A 4.4 g video camera must stand firmly in the nose of a quadcopter that often crashes. Sizes are from the centre of the deck's top face, nose toward -x.

1. The camera has two upright boards, 18.03 mm wide and 0.8 mm thick. Their outer faces are at x = -23.7 and -17.8, and their lower edges at z = 1.2. Board widths vary slightly.
2. Its lens is 9.6 mm in diameter, on an axis at z = 8.3. The lens's square mount, 10.6 mm across on the same axis, stands 2.5 mm out from the front board, with its underside at z = 3.
3. A foam pad presses the boards down from above.
4. The cover's nose face is at x = -33 at the deck and leans back 1 degree. Under the lens it leaves a notch 12.5 mm wide at z = 8.3, spreading 3 degrees a side downward. This part closes the notch.
5. The cover's posts, 3.5 mm in diameter, stand at (-28.7, ±7) with their feet at z = 1.2. Screws of 1.7 mm pass up into them from under the deck and are the only fixing.

Quantity: 20,000 a year.

The posts can clamp this part to the deck, so it needs no screws of its own. It is one ABS moulding with a flat underside and a 1.2 mm floor, which sets the height of both boards and posts.

Eyes 5.6 mm across and 3 mm high locate the posts in 3.7 mm sockets, with 1.9 mm holes for the screws.

The boards stand in a tray 2.8 mm high. Its walls leave about 0.2 mm round them, and eight small crush ribs take that up, each biting 0.05 mm. Two spacers between the boards do the same from inside, so neither board can lean. The ribs taper at the top to guide the camera in, and the foam pad keeps it down.

At the front a chin, 1.2 mm thick at its top and 1.5 mm at the deck, fills the notch with a 0.15 mm seam. It leans like the cover's nose, and its top is cut to a 10 mm circle round the lens.

Left open, the slot between the chin's back and each eye narrows to about 0.1 mm at the chin's sides, and steel so thin won't last in the mould. So both slots are filled from y = ±5 out to the chin's sides, up to the eyes' height of 3 mm. The fill starts at the deck, because the floor is narrower than the chin's foot. What stays open of each slot is about 0.9 mm wide at its narrowest.

The part in FreeCAD (millimetres):

```python
"""Camera holder."""

import math

import FreeCAD as App
import Part
from FreeCAD import Vector

DRAFT = 1
LEAN = math.tan(math.radians(DRAFT))
SHUT_OFF = 3  # lean of the chin's sides, the same as the notch's
SHUT_LEAN = math.tan(math.radians(SHUT_OFF))
CLEAR_D = 1.9
FRONT_POSTS = [(-28.7, -7), (-28.7, 7)]
NOSE_X = -33
POST_D = 3.5
LENS_Z, LENS_HOLE, CHIN_W, SEAM = 8.3, 10, 12.5, 0.15
TRAY_X, TRAY_W, TRAY_H, TRAY_WALL = (-25.1, -16.4), 20.8, 2.8, 1.2
EYE_D, EYE_H = 5.6, 3
FILL_Y = 5  # from here outward the chin and the eyes are joined
CRUSH_R, CRUSH_BITE, CRUSH_AT = 0.5, 0.05, 6  # crush ribs in the tray take up the camera's play
CAMERA_W = 18.03
CAMERA_X = -32.9
CAMERA_BOARDS, CAMERA_BOARD_T = (9.2, 14.3), 0.8
BOARD_MIDDLES = [CAMERA_X + x + CAMERA_BOARD_T / 2 for x in CAMERA_BOARDS]
CAMERA_FRONT, CAMERA_BACK = CAMERA_X + CAMERA_BOARDS[0], CAMERA_X + CAMERA_BOARDS[1] + CAMERA_BOARD_T


def make_prism(points, direction):
    points = [Vector(*p) for p in points]
    return Part.Face(Part.makePolygon(points + points[:1])).extrude(direction)


def make_rounded_rectangle(x0, x1, width, radius, z):
    y0, y1 = -width / 2, width / 2
    up = Vector(0, 0, 1)

    def line(xa, ya, xb, yb):
        return Part.LineSegment(Vector(xa, ya, z), Vector(xb, yb, z)).toShape()

    def corner(x, y, start):
        return Part.makeCircle(radius, Vector(x, y, z), up, start, start + 90)

    return Part.Wire([
        line(x0 + radius, y0, x1 - radius, y0),
        corner(x1 - radius, y0 + radius, 270),
        line(x1, y0 + radius, x1, y1 - radius),
        corner(x1 - radius, y1 - radius, 0),
        line(x1 - radius, y1, x0 + radius, y1),
        corner(x0 + radius, y1 - radius, 90),
        line(x0, y1 - radius, x0, y0 + radius),
        corner(x0 + radius, y0 + radius, 180),
    ])


def make_camera_holder():
    x0, x1 = TRAY_X
    half = CHIN_W / 2 - SEAM

    # the chin, flush with the canopy's nose
    top = LENS_Z - SEAM
    chin = make_prism([
        (NOSE_X, -CHIN_W, 0),
        (NOSE_X + TRAY_WALL + 2 * LEAN * top, -CHIN_W, 0),
        (NOSE_X + TRAY_WALL + LEAN * top, -CHIN_W, top),
        (NOSE_X + LEAN * top, -CHIN_W, top),
    ], Vector(0, 2 * CHIN_W, 0))
    # fills the slots between chin and eyes, too narrow for the mould's steel; trimmed with the chin
    fill_l, fill_w = EYE_D / 2 + 0.5, 2 * (FRONT_POSTS[1][1] - FILL_Y)
    fills = [Part.makeBox(fill_l, fill_w, EYE_H, Vector(x - fill_l, y - fill_w / 2, 0)) for x, y in FRONT_POSTS]
    outline = make_prism([
        (NOSE_X, -half - SHUT_LEAN * top, 0),
        (NOSE_X, half + SHUT_LEAN * top, 0),
        (NOSE_X, half, top),
        (NOSE_X, -half, top),
    ], Vector(2 * TRAY_WALL, 0, 0))
    lens = Part.makeCylinder(LENS_HOLE / 2, 2 * TRAY_WALL, Vector(NOSE_X, 0, LENS_Z), Vector(1, 0, 0))
    chin = chin.multiFuse(fills).common(outline.cut(lens))

    floor = Part.makeBox(x0 - NOSE_X, 2 * half, TRAY_WALL, Vector(NOSE_X + TRAY_WALL / 2, -half, 0))

    tray = Part.Face(make_rounded_rectangle(x0, x1, TRAY_W, TRAY_WALL, 0)).extrude(Vector(0, 0, TRAY_H))
    grow = LEAN * TRAY_H
    inner_x0, inner_x1, inner_w = x0 + TRAY_WALL, x1 - TRAY_WALL, TRAY_W - 2 * TRAY_WALL
    pocket = Part.makeLoft([
        make_rounded_rectangle(inner_x0, inner_x1, inner_w, 0.3, TRAY_WALL),
        make_rounded_rectangle(inner_x0 - grow, inner_x1 + grow, inner_w + 2 * grow, 0.3 + grow, TRAY_WALL + TRAY_H),
    ], True, True)
    holder = chin.multiFuse([floor, tray]).removeSplitter().cut(pocket)

    off = CRUSH_R - CRUSH_BITE
    ribs = [*((x, y) for x in (CAMERA_FRONT - off, CAMERA_BACK + off) for y in (-CRUSH_AT, CRUSH_AT)), *((x, side * (CAMERA_W / 2 + off)) for x in BOARD_MIDDLES for side in (1, -1))]
    added = []
    for x, y in ribs:
        rib = Part.makeCylinder(CRUSH_R, 1, Vector(x, y, TRAY_WALL))
        tip = Part.makeCone(CRUSH_R, CRUSH_R / 4, TRAY_H - TRAY_WALL - 1.1, Vector(x, y, TRAY_WALL + 1))
        added.append(rib.fuse(tip))

    # spacers between the boards
    fore, aft = CAMERA_FRONT + CAMERA_BOARD_T - CRUSH_BITE, CAMERA_BACK - CAMERA_BOARD_T + CRUSH_BITE
    for middle in (-CRUSH_AT, CRUSH_AT):
        y = middle - TRAY_WALL / 2
        added.append(make_prism([
            (fore, y, 0),
            (aft, y, 0),
            (aft, y, TRAY_WALL + 1),
            (aft - 0.4, y, TRAY_H),
            (fore + 0.4, y, TRAY_H),
            (fore, y, TRAY_WALL + 1),
        ], Vector(0, TRAY_WALL, 0)))

    # sockets for the canopy's posts
    holes = []
    for x, y in FRONT_POSTS:
        added.append(Part.makeCylinder(EYE_D / 2, EYE_H, Vector(x, y, 0)))
        holes.append(Part.makeCone(POST_D / 2 + 0.1, POST_D / 2 + 0.2, EYE_H - TRAY_WALL, Vector(x, y, TRAY_WALL)))
        holes.append(Part.makeCylinder(CLEAR_D / 2, EYE_H, Vector(x, y, 0)))
    holder = holder.multiFuse(added).removeSplitter()
    for hole in holes:
        holder = holder.cut(hole)
    return holder.removeSplitter()


result = make_camera_holder()
Part.show(result)
```
